- Axle for one planet in a gearbox; three per box, 3,000 a year.
- It stands on a steel carrier disc, whose face is the datum. The disc offers a 15.94 H6 hole, 12 deep, with a vent in its floor.
- Above the face, in order: a 0.5 washer; a needle cage 16 x 22 x 20 from 0.6 to 20.6, whose needles roll directly on this part with 0.01 of play; a second washer up to 21.2; then a DIN 471 circlip, 16 x 1.
- A fixed wall stands at 25.
- Peak load 2,670 N across it, 10.6 from the face, in either direction. The planet turns at up to 1,750 rpm.
- Greased for life, up to 90 °C.

Needles roll on this pin, so it has to be as hard as a bearing race: 100Cr6, hardened through. I give it one diameter, 15.99, from end to end. It can then be ground centreless, and the same surface serves as raceway and press fit.

In its 15.94 hole it is 0.05 tight, enough to keep its grip as the load reverses. Bending at the carrier's face is 2,670 x 10.6 / 402 = 70 MPa, so it needs no support at the far end.

It is 35.5 long: 12 in the disc and 23.5 above, which leaves 1.5 to the wall. The circlip groove, 15.2 across and 1.1 wide, lies beyond the planet, where there is no bending. The pressed end has a 0.5 chamfer to start it straight.

CAD program (OpenSCAD, mm):

```openscad
// Planet pin. Origin: the end that is pressed into the carrier.

$fn = 96;

LEAD = 0.5;  // lead-in chamfer
SMALL_LEAD = 0.3;
OUTPUT_BEARING_W = 17;  // 6207-2RS C4
CAGE_BORE = 16;
CAGE_W = 20;
NEEDLE_PLAY = 0.01;  // off the pin
PIN_CLIP_GROOVE = 15.2;  // DIN 471, 16
PIN_CLIP_W = 1.1;
FRONT_BEARING_AT = -0.5;
WEB_T = 2;
CARRIER_T = 13;
CARRIER_GAP = 0.5;
PLANET_W = CAGE_W;  // the washers guide planet and cage alike
PLANET_FLOAT = 0.1;
PIN_D = CAGE_BORE - NEEDLE_PLAY;  // one diameter from end to end: 70 MPa of bending at the peak load of 2,670 N
PIN_L = 35.5;
PIN_SEAT_L = 12;
WASHER_T = 0.5;
WEB_AT = FRONT_BEARING_AT + OUTPUT_BEARING_W;
REAR_BEARING_AT = WEB_AT + WEB_T;
CARRIER_ROOM_AT = REAR_BEARING_AT + OUTPUT_BEARING_W;
CARRIER_AT = CARRIER_ROOM_AT + CARRIER_GAP;
CARRIER_BACK_AT = CARRIER_AT + CARRIER_T;
PLANET_AT = CARRIER_BACK_AT + WASHER_T + PLANET_FLOAT;
REAR_WASHER_AT = PLANET_AT + PLANET_W + PLANET_FLOAT;
PIN_AT = CARRIER_BACK_AT - PIN_SEAT_L;
PIN_CLIP_AT = REAR_WASHER_AT + WASHER_T;
eps = 0.01;

// A cylinder on the axis, from z0 to z1, with a chamfer at each end.
module barrel(d, z0, z1, c0, c1) {
    rotate_extrude()
        polygon([
            [0, z0],
            [d / 2 - c0, z0],
            [d / 2, z0 + c0],
            [d / 2, z1 - c1],
            [d / 2 - c1, z1],
            [0, z1]
        ]);
}

// A square groove round the axis.
module groove(d0, d1, z0, z1) {
    rotate_extrude()
        translate([d0 / 2, z0])
            square([(d1 - d0) / 2 + eps, z1 - z0]);
}

clip = PIN_CLIP_AT - PIN_AT;

difference() {
    barrel(PIN_D, 0, PIN_L, LEAD, SMALL_LEAD);
    groove(PIN_CLIP_GROOVE, PIN_D, clip, clip + PIN_CLIP_W);
}
```
